This wearing part joins the contact tip of a 400 A welding torch to the cooled copper conductor in its neck, and lets out the shielding gas. The neck's front face is the datum. The conductor has an M10 x 1 socket there, 14 mm deep, through which gas and a 4 mm wire liner arrive together. The contact tip has an M6 thread 8 mm long, and its shoulder sits 42 mm ahead. A loose ceramic ring, 12.2 mm in bore and 11.8 mm long, must be kept against the neck's face, and the gas has to come out ahead of it. A gas nozzle of 19 mm bore surrounds everything and must not be touched. Users change the part with a spanner. Sets built: 300 a year, with more as spares.

It has to carry current, thread well and be cheap to replace, so I turn it from free-cutting brass. The body is 12 mm thick, to pass the ceramic ring. Its rear shoulder pulls up against the cooled neck, and the M10 x 1 stud behind is 12 mm long.

A collar of 14.5 mm starts 12 mm ahead of the face. It traps the ceramic ring with 0.2 mm to spare, so heat cannot crack it, and stays 2.25 mm from the nozzle.

The rear bore is 5.5 mm. Round the liner that leaves 11 mm² for gas, and two 2 mm cross holes at 19 mm give four outlets with 12.6 mm² together, so they do not throttle it.

The narrowest metal is the thread relief, 34 mm² or about 12 A/mm². It is only 2 mm long and sits in the cooled conductor. Two flats, 10 mm across, run back 18 mm from the front for the spanner.

The model, in CadQuery:

```python
"""Tip holder."""

import cadquery as cq

DRILL_POINT = 0.3  # height of a 118 degree point, in diameters

TIP_STUD = 10
TIP_FRONT = 42
TIP_SPIGOT = 12
TIP_BODY = 12
TIP_RELIEF = (8.6, 2)
TIP_COLLAR, TIP_FLATS = (14.5, 12, 14), (10, 18)  # diameter, from and to; width and length
TIP_HOLDER = [
    (2.5, -TIP_SPIGOT),
    (TIP_STUD / 2 - 0.7, -TIP_SPIGOT),
    (TIP_STUD / 2, 0.7 - TIP_SPIGOT),
    (TIP_STUD / 2, -TIP_RELIEF[1]),
    (TIP_RELIEF[0] / 2, -TIP_RELIEF[1]),
    (TIP_RELIEF[0] / 2, 0),
    (TIP_BODY / 2, 0),
    (TIP_BODY / 2, TIP_COLLAR[1]),
    (TIP_COLLAR[0] / 2, TIP_COLLAR[1]),
    (TIP_COLLAR[0] / 2, TIP_COLLAR[2]),
    (TIP_BODY / 2, TIP_COLLAR[2] + 1),
    (TIP_BODY / 2, TIP_FRONT - 4),
    (5, TIP_FRONT),
    (2.5, TIP_FRONT),
]
TIP_THREAD = (6, 10)  # diameter, depth
GAS_WAY = (5.5, TIP_SPIGOT + 22)  # round the liner
GAS_HOLES = (2, 19)  # diameter, height

holder = cq.Workplane("XZ").polyline(TIP_HOLDER).close().revolve(360, (0, 0, 0), (0, 1, 0))

# flats
flat_y = (TIP_FLATS[0] + TIP_BODY) / 2
holder = (
    holder.faces(">Z")
    .workplane(origin=(0, 0, TIP_FRONT))
    .pushPoints([(0, flat_y), (0, -flat_y)])
    .rect(2 * TIP_BODY, TIP_BODY)
    .cutBlind(-TIP_FLATS[1])
)

# thread for the tip
holder = holder.faces(">Z").workplane(origin=(0, 0, TIP_FRONT)).hole(*TIP_THREAD)

# gas way, with its drill point
gas_d, gas_depth = GAS_WAY
gas_end = gas_depth - TIP_SPIGOT
gas_way = (
    cq.Workplane("XZ")
    .polyline([
        (0, -TIP_SPIGOT),
        (gas_d / 2, -TIP_SPIGOT),
        (gas_d / 2, gas_end),
        (0, gas_end + gas_d * DRILL_POINT),
    ])
    .close()
    .revolve(360, (0, 0, 0), (0, 1, 0))
)
holder = holder.cut(gas_way)

# crossed gas holes
for plane in ("XZ", "YZ"):
    gas_hole = (
        cq.Workplane(plane, origin=(0, 0, GAS_HOLES[1]))
        .circle(GAS_HOLES[0] / 2)
        .extrude(TIP_BODY / 2, both=True)
    )
    holder = holder.cut(gas_hole)

result = holder
```
